The steering column of a tow tractor tilts from 3° forward to 7° back and is clamped by hand. Two arms, one on each side, carry it between fixed cheeks; they are welded to the column's 52 mm tube. The datum is the tilt axis, with z up the column and x toward the driver.

The tube begins at z = 54; below it a 40 mm universal joint turns. The cheeks' inner faces are 36.1 mm from the column's middle. At the tilt axis a shoulder screw with an M8 thread comes in from outside. An M10 clamp bolt crosses at x = 38, z = 205. A driver steadying himself pulls with 500 N on the hand wheel, 477 mm up. Build 300 a year.

Between tube and cheek there are 10.1 mm. A flat 10 mm plate fills that, and the clamp has only 0.1 mm a side to close before it grips. S235 is enough and welds to the tube; the plate is laser-cut, and the M8 thread is tapped after welding.

The arm lies along the tube's side from z = 54 to 220, which gives a long weld, and reaches down past the joint to the tilt axis with 6 mm to spare. It widens toward the driver to take in the clamp bolt's 10.5 mm hole.

The pull makes 500 × 0.477 = 240 N·m. The bolt is √(38² + 205²) = 208 mm from the axis, so the clamp holds 1.15 kN, or 0.6 kN an arm. At a friction of 0.15 over both arms that needs 3.8 kN in the bolt.

The part in build123d (millimetres):

```python
"""Column arm, drawn flat about the tilt axis: x toward the driver, y up the column (the brief's z), thickness along z."""

import math
from build123d import *

CLAMP = (38, 205)
ARM_T = 10


class Outline(BaseSketchObject):
    """A polygon through corners (x, y) or (x, y, radius); inset moves every side inward."""

    def __init__(self, *corners, inset=0, mode=Mode.ADD):
        points = [Vector(*c[:2]) for c in corners]
        way = math.copysign(1, sum(a.cross(b).Z for a, b in zip(points, points[1:] + points[:1])))
        edges, ends = [], []
        for k, corner in enumerate(corners):
            u, v = (points[k] - points[k - 1]).normalized(), (points[(k + 1) % len(points)] - points[k]).normalized()
            turn = math.atan2(u.cross(v).Z, u.dot(v))
            left = Vector(-u.Y - v.Y, u.X + v.X).normalized()
            p = points[k] + left * (way * inset / math.cos(turn / 2))
            r = corner[2] - way * math.copysign(1, turn) * inset if len(corner) > 2 and corner[2] else 0
            ends.append((p - u * (r * math.tan(abs(turn) / 2)), p + v * (r * math.tan(abs(turn) / 2))))
            if r:
                edges.append(Edge.make_three_point_arc(ends[-1][0], p + left * math.copysign(r / math.cos(turn / 2) - r, turn), ends[-1][1]))
        edges += [Edge.make_line(a[1], b[0]) for a, b in zip(ends, ends[1:] + ends[:1]) if (a[1] - b[0]).length > 1e-4]
        face = Face(Wire.combine(edges, 1e-4)[0])
        super().__init__(face if face.normal_at().Z > 0 else -face, mode=mode)


with BuildPart() as arm:
    with BuildSketch():
        Outline((-16, -16, 15), (16, -16, 15), (CLAMP[0] + 13, CLAMP[1] - 15, 30), (CLAMP[0] + 13, CLAMP[1] + 15, 10), (-12, CLAMP[1] + 15, 6))
    extrude(amount=ARM_T)
    Hole(4)
    with Locations(CLAMP):
        Hole(5.25)

result = arm.part
```
